This is the standing post of a low glass safety fence round a robot cell. It stands on a foot plate 10 thick and ends 1060 above it. The foot is held from below by four M8 screws on a 32 x 32 square about the post's axis. A cap plate, 50 square, is held on top by one M10 screw in the middle.

Panes of 10 mm glass arrive from any of the four sides, since the same post serves in a row, at a corner and at an end. Each pane sits in a rubber channel 14 wide and 12 deep. Someone may be shoved against the fence: take 1.5 kN sideways at the top. Overspray and wet cleaning are normal. 108 posts a year.

One section that accepts glass on every side avoids separate corner and end posts, so I extrude it in 6063-T6: 50 x 50 with a slot 14 wide and 12 deep in each face. The die is small, and all that's left is sawing, drilling out the ends of the screw ports and tapping.

The screws go into ports that run the full length, four in the corners and one in the middle. They're opened to 6.8 and 8.5 and tapped 26 deep, M8 at the foot and M10 at the top, so no hole has to be drilled from solid.

A push of 1.5 kN at 1,060 mm gives 1.59 kN·m at the foot. The post tips on its edge, 41 mm from the far pair of screws, so each of the two takes about 19 kN. They must be class 10.9: with its head countersunk into the foot plate, such an M8 bears 30, and one of class 8.8 only 23. Bending stress in the slotted section is about 120 MPa. Anodising stands up to the cleaning.

The part in FreeCAD (millimetres):

```python
"""Fence post. A push of 1.5 kN at its top puts 19 kN on each of two foot screws, which bear 30 kN in class 10.9."""

import math

import FreeCAD as App
import Part
from FreeCAD import Vector

Z = Vector(0, 0, 1)


def corners(x, y):
    return [(a, b) for a in (-x, x) for b in (-y, y)]


FENCE_H = 1060
FENCE_POST = 50
PANE_T = 10
PANE_SLOT = 12
GASKET_T = 2
POST_SCREWS = corners(16, 16)


def holes(points, z, direction, d, depth):
    return [Part.makeCylinder(d / 2, depth, Vector(x, y, z), direction) for x, y in points]


CENTRE = [(0, 0)]


def polygon(points):
    return Part.Face(Part.makePolygon(points + points[:1]))


def octagon(x, y, radius):
    angles = [math.radians(45 * i) for i in range(8)]
    return polygon([Vector(x + radius * math.cos(a), y + radius * math.sin(a), 0) for a in angles])


def fence_post_section():
    """An extrusion with a glazing slot in each face, and a screw port in each corner and in the middle."""
    h = FENCE_POST / 2
    c = h - 2
    outline = polygon([
        Vector(h, -c, 0), Vector(h, c, 0), Vector(c, h, 0), Vector(-c, h, 0),
        Vector(-h, c, 0), Vector(-h, -c, 0), Vector(-c, -h, 0), Vector(c, -h, 0),
    ])
    width = PANE_T + 2 * GASKET_T
    slot = Part.makePlane(2 * PANE_SLOT, width, Vector(h - PANE_SLOT, -width / 2, 0))
    slots = [slot.rotated(Vector(0, 0, 0), Z, angle) for angle in (0, 90, 180, 270)]
    ports = [octagon(x, y, 3.2) for x, y in POST_SCREWS]
    ports.append(octagon(0, 0, 4))
    return outline.cut(slots + ports).Faces[0]


part = fence_post_section().extrude(Z * FENCE_H)
part = part.cut(holes(POST_SCREWS, 0, Z, 8, 26))
part = part.cut(holes(CENTRE, FENCE_H, -Z, 10, 26))

result = part
Part.show(result)
```
